- Stands a small cross slide on the steel deck of a coil winder and fixes its place, since the slide has only 5 mm of travel each way to centre the work.
- Datum: the foot's middle on the deck; x right, y back, z up, in mm.
- Deck: M6 threads at x ±83, y ±43; 4 mm dowels at (83, 17) and (−83, −17).
- Slide base: 96 × 96, its underside at z 25, with M6 threads that open downward at x ±35, y ±30.
- Carries about 8 kg, and 40 N down on a handle 174 in front.
- The slide is built up on the foot at the bench, and the whole is then set on the deck.
- 200 a year, without press dies.

The slide's screws enter from below, so the foot has to be hollow and open underneath. A hat section folded from 3.42 mm S235 gives that at the height of 25. It is laser-cut, bent and painted.

- The hat is 114 wide. After its outer bend radii of 6.8 about 100 of flat top is left, so the 96 base rests fully on it.
- The flanges reach 186 across, which leaves 10 outside each deck screw.
- The load on the handle tips the foot with 40 × 174 = 7,000 N mm. Over screws 86 apart that is at most 81 N, shared by two of them.
- The M6 holes are 6.6 and would let the foot shift, so the dowels locate it. One has a round hole, reamed after folding. The other has a slot 4.1 × 5.1 that points at the first, because bending scatters the distance between the flanges and a second round hole might not fit.

CAD program (build123d, mm):

```python
"""Table foot."""

import math
from functools import cache
from build123d import *

def polar(length, angle, start=(0, 0)):
    return (start[0] + length * math.cos(math.radians(angle)), start[1] + length * math.sin(math.radians(angle)))


def heading(start, end):
    return math.degrees(math.atan2(end[1] - start[1], end[0] - start[0]))


def span(size, middle=0):
    return (middle - size / 2, middle + size / 2)


def grid(xs, ys):
    return [(x, y) for y in ys for x in xs]


GAUGE_10 = 3.42
END_PLAY = 0.1
CLEAR = {3: 3.4, 4: 4.5, 5: 5.5, 6: 6.6, 8: 9, 10: 11}
HAT_H, HAT_W, HAT_SPAN, HAT_L, HAT_T = 25, 114, 186, 108, GAUGE_10
HAT_SCREWS, HAT_DOWELS, HAT_DOWEL = grid((-83, 83), (-43, 43)), [(83, 17), (-83, -17)], 4
BASE_SCREWS = grid((-35, 35), (-30, 30))
WORLD = Location()


def rod(d, z0, z1, *spots, mode=Mode.ADD):
    with Locations(*[(*at, (z0 + z1) / 2) for at in spots or [(0, 0)]]):
        Cylinder(d / 2, abs(z1 - z0), mode=mode)


def drill(d, z0, z1, *spots):
    rod(d, z0, z1, *spots, mode=Mode.SUBTRACT)


def prism(sketch, z0, z1, frame=WORLD, mode=Mode.ADD):
    extrude(frame * Pos(0, 0, z0) * sketch, z1 - z0, dir=Plane(frame).z_dir, mode=mode)


def cut_out(sketch, z0, z1, frame=WORLD):
    prism(sketch, z0, z1, frame, Mode.SUBTRACT)


def outline(points, radius=0):
    if sum(a[0] * b[1] - b[0] * a[1] for a, b in zip(points, [*points[1:], points[0]])) < 0:
        points = points[::-1]
    with BuildSketch() as sketch:
        Polygon(*points, align=None)
        if radius:
            fillet(sketch.vertices(), radius)
    return sketch.sketch


def oblong(xs, ys, radius=0):
    return outline([(xs[0], ys[0]), (xs[1], ys[0]), (xs[1], ys[1]), (xs[0], ys[1])], radius)


def window(size, at=(0, 0), radius=0, gap=0):
    return oblong(span(size[0] + 2 * gap, at[0]), span(size[1] + 2 * gap, at[1]), radius)


def strap(width, *points):
    """A bar with round ends through the points."""
    with BuildSketch() as sketch:
        for a, b in zip(points, points[1:]):
            with Locations(((a[0] + b[0]) / 2, (a[1] + b[1]) / 2)):
                SlotCenterToCenter(math.dist(a, b), width, rotation=heading(a, b))
    return sketch.sketch


def dowel_slot(width, first, second):
    """For the second of two dowels: it points at the first, so that their distance may scatter."""
    return strap(width, *[polar(reach, heading(first, second), second) for reach in span(1)])


def folded(points, thickness):
    """Section of a sheet whose face runs through the points, its metal on the left, bent to an inside radius of one thickness."""
    ways = [heading(a, b) for a, b in zip(points, points[1:])]
    turns = [(b - a + 180) % 360 - 180 for a, b in zip(ways, ways[1:])]
    other = [polar(thickness, ways[0] + 90, points[0]),
             *[polar(thickness / math.cos(math.radians(t / 2)), w + 90 + t / 2, p) for p, w, t in zip(points[1:], ways, turns)],
             polar(thickness, ways[-1] + 90, points[-1])]
    with BuildSketch() as sketch:
        add(outline([*points, *other[::-1]]))
        for near, far, turn in zip(points[1:], other[1:], turns):
            for corner, radius in zip((far, near) if turn > 0 else (near, far), (thickness, 2 * thickness)):
                fillet(sketch.vertices().sort_by_distance((*corner, 0))[0], radius)
    return sketch.sketch


HAT_HALF = [(HAT_W / 2 - HAT_T, HAT_H - HAT_T), (HAT_W / 2 - HAT_T, 0), (HAT_SPAN / 2, 0)]
HAT_PLAN = [*[(-x, z) for x, z in HAT_HALF[::-1]], *HAT_HALF]


@cache
def make_table_foot():
    with BuildPart() as foot:
        prism(folded(HAT_PLAN, HAT_T), *span(HAT_L), Plane.XZ.location)
        prism(window((HAT_SPAN, HAT_L), radius=6), 0, HAT_H, mode=Mode.INTERSECT)
        drill(CLEAR[6], 0, HAT_H, *HAT_SCREWS, *BASE_SCREWS)
        drill(HAT_DOWEL, 0, HAT_T, HAT_DOWELS[0])
        cut_out(dowel_slot(HAT_DOWEL + END_PLAY, *HAT_DOWELS), 0, HAT_T)
    return foot.part


result = make_table_foot()
```
